- Keeps a wardrobe drawer straight along the outer side of its opening.
- It stands between two legs, 360 apart, and is fixed to the side of a beech runner, 40 wide and 33 high, that passes both legs. The runner's side and the legs' inner faces lie in one plane. The drawer must meet no step there.
- The drawer's side passes 2 mm from that plane. Slippery tape, 0.5 thick, covers it up to 15.5 above the runner's top; this is what touches.
- Side load: about 110 N, when the drawer is fully out and pulled by one corner.
- Outward there are 43 mm to the base's end panel.
- Dry bedroom use, thousands of strokes. 1600 a year.

The tape needs a hard, smooth face along its whole height, so this is a beech strip, 50 high. The lower 33 are glued to the runner's side, and 17 stand above it, just over the 15.5 that the tape reaches.

At 359 long it has 1 mm to spare between the legs, so the saw cut needs no fitting. Its inner face lies against the runner's side, and so lines up with the legs by itself.

It is 16 thick. If 50 mm of its length took the whole side load, the wood would see 110 × 17 / 2133 = 0.9 MPa. Two 4 × 40 screws, 240 apart and level with the runner's middle, hold it while the glue sets and reach 24 into the runner. Their countersunk heads are on the outer face, away from the drawer.

CAD program (CadQuery, mm):

```python
"""Guide."""

import cadquery as cq

BOTH = (-1, 1)
DEPTH = 480
POST = 60
END_PLAY = 1
GUIDE_SCREW_D = 4
UPPER_H = 33
GUIDE_T, GUIDE_H, GUIDE_PITCH = 16, 50, 240
END_W = DEPTH - 2 * POST

result = (
    cq.Workplane("XY")
    .box(GUIDE_T, END_W - END_PLAY, GUIDE_H)
    .copyWorkplane(cq.Workplane("YZ", origin=(GUIDE_T / 2, 0, (UPPER_H - GUIDE_H) / 2)))
    .pushPoints([(s * GUIDE_PITCH / 2, 0) for s in BOTH])
    .cskHole(GUIDE_SCREW_D + 0.5, 2 * GUIDE_SCREW_D, 90)
)
```
